A robot's formed body cover ends in a raw edge near the floor. A strip has to finish that edge at the front and, the same piece turned round, at the rear.

- Cover edge: straight, 3 mm thick, 65 mm above the floor; the wall leans in by 1.5° going up.
- The neighbouring strips start 176.25 mm either side of the middle.
- Below the edge, the body draws in by at least 8 mm. Its lowest point lies 45 to 55 mm above the floor.
- Casters swing to within 21 mm of the cover's outer face, measured inward.
- The strip stays on the cover when that is lifted straight off. At the front it then passes steel blocks on the chassis, 18 mm inward of the cover's outer face.
- Rain and road dirt; no load beyond knocks.
- 100 a year.

The undercut is why this is a separate piece: a cover drawn over a form can't turn inward at its foot. Sintered nylon needs no tool for 100 strips a year and takes the same paint.

The outer face slopes from the cover's edge to 11 mm behind it at 50 mm above the floor. The lower edge is about 3.5 mm wide, so the strip reaches 14.5 mm inward and clears the casters by some 7. As the cover is lifted, it passes the steel blocks with 3.5 mm to spare.

On top, a ledge takes the cover's edge with 0.12 mm for glue. Behind it a lip, 3 mm thick and 5 high, stands 1.2 mm inside the wall and guides the strip into place. At 351.5 mm long it leaves 0.5 mm to each neighbour.

CAD program (CadQuery, mm):

```python
"""Skirt rim."""

import cadquery as cq

HALF_LENGTH = 365
WALL = 3
GAP = 0.5  # between covers
SKIRT_Z, RIM_Z, RIM_INSET, RIM_LIP = 50, 65, 11, 5
SEAM_X = 176

x1 = SEAM_X - GAP / 2

lip, seat = WALL + 1.2, RIM_Z - 0.12  # less the glue line
floor = RIM_Z - 4


def inner(z):
    """The inset of the sloping inner face at height z."""
    z0, z1 = SKIRT_Z - 1, RIM_Z - 3.5
    inset0, inset1 = RIM_INSET + 4, lip + WALL + 1
    return inset0 + (inset1 - inset0) * (z - z0) / (z1 - z0)


# the section as (inset, z)
section = [
    (RIM_INSET, SKIRT_Z),
    (0, seat),
    (lip, seat),
    (lip, seat + RIM_LIP),
    (lip + WALL, seat + RIM_LIP),
    (lip + WALL, floor),
    (inner(floor), floor),
    (inner(SKIRT_Z), SKIRT_Z),
]

result = (
    cq.Workplane("YZ")
    .polyline([(inset - HALF_LENGTH, z) for inset, z in section])
    .close()
    .extrude(x1, both=True)
)
```
